Story cards stand in a slot open at both ends, and the teller sits behind it. This panel closes the slot's rear. The teller reads the last card through it and takes hold of cards at either end.

Measured from the middle of the panel's foot, x across and y up:

- the body is 405 mm wide and 315 mm high;
- cards of 370 × 275 or 380 × 280 mm stand centred at y = 15 mm, and at least 280 × 200 mm of the card back must be readable;
- fingers need access to the card ends at mid-height, left and right;
- two rails in front bring 6 mm dowels, 5 mm proud, at x = ±48 and ±144 mm, y = 7.5 and 307.5 mm;
- carrying puts 50 N through the upper dowels.

It is handled daily and wiped with a damp cloth. Quantity: 300 a year.

Reading and gripping both remove wood from a panel that helps to keep an open-ended body square. I choose 9 mm birch plywood, stained and varnished, cut on the CNC router.

The window is 320 × 225 mm with 15 mm corners. That exceeds the reading area and leaves borders of 42.5 mm at the sides and 45 mm above and below.

Each side has an arched notch, 160 mm long for a hand and 22 mm deep. Its floor lies 180.5 mm from the middle, so it bares 4.5 mm of a 370 mm card and 9.5 mm of a 380 mm one. Only 20.5 mm of board remains between notch and window, less the bevels, so I go no deeper.

A 3 mm bevel takes the sharpness off every edge on the teller's side. The dowel holes are blind, 6 mm deep, and leave 3 mm of wood.

The part in OpenSCAD (millimetres):

```openscad
// Rear frame.

$fn = 96;

WIDTH = 405;
HEIGHT = 315;
PLY = 9; // thickness of the panel
FRAME_BEVEL = 3;
RAIL = 15;
REAR_WINDOW = [320, 225];
WINDOW_R = 15;
NOTCH_L = 160; // finger notches of the rear frame
NOTCH_DEPTH = 22;
DOWEL_D = 6;
DOWEL_DEPTH = 6;
DOWEL_X = [-144, -48, 48, 144];
RAIL_Y = [RAIL / 2, HEIGHT - RAIL / 2];

eps = 0.01;

function arc_radius(chord, rise) = (pow(chord, 2) / 4 + pow(rise, 2)) / (2 * rise);

NOTCH_R = arc_radius(NOTCH_L, NOTCH_DEPTH);
NOTCH_X = WIDTH / 2 + NOTCH_R - NOTCH_DEPTH;

// panel with its outer top edges bevelled
module panel() {
    translate([0, HEIGHT / 2, 0])
        hull() {
            linear_extrude(PLY - FRAME_BEVEL)
                square([WIDTH, HEIGHT], center = true);
            translate([0, 0, PLY - FRAME_BEVEL])
                linear_extrude(FRAME_BEVEL,
                               scale = [1 - 2 * FRAME_BEVEL / WIDTH,
                                        1 - 2 * FRAME_BEVEL / HEIGHT])
                    square([WIDTH, HEIGHT], center = true);
        }
}

module through(r) {
    translate([0, 0, -eps])
        cylinder(r = r, h = PLY + 2 * eps);
}

// 45 degree cone that bevels the top edge of a cut of radius r
module bevel(r) {
    translate([0, 0, PLY - FRAME_BEVEL - eps])
        cylinder(r1 = r - eps, r2 = r + FRAME_BEVEL + eps, h = FRAME_BEVEL + 2 * eps);
}

module window_corners() {
    for (x = [-1, 1], y = [-1, 1])
        translate([x * (REAR_WINDOW[0] / 2 - WINDOW_R),
                   HEIGHT / 2 + y * (REAR_WINDOW[1] / 2 - WINDOW_R), 0])
            children();
}

module window() {
    hull() window_corners() through(WINDOW_R);
    hull() window_corners() bevel(WINDOW_R);
}

module notches() {
    for (x = [-NOTCH_X, NOTCH_X])
        translate([x, HEIGHT / 2, 0]) {
            through(NOTCH_R, $fn = 360);
            bevel(NOTCH_R, $fn = 360);
        }
}

module dowel_holes() {
    for (y = RAIL_Y, x = DOWEL_X)
        translate([x, y, -eps])
            cylinder(d = DOWEL_D, h = DOWEL_DEPTH + eps);
}

difference() {
    panel();
    window();
    notches();
    dowel_holes();
}
```
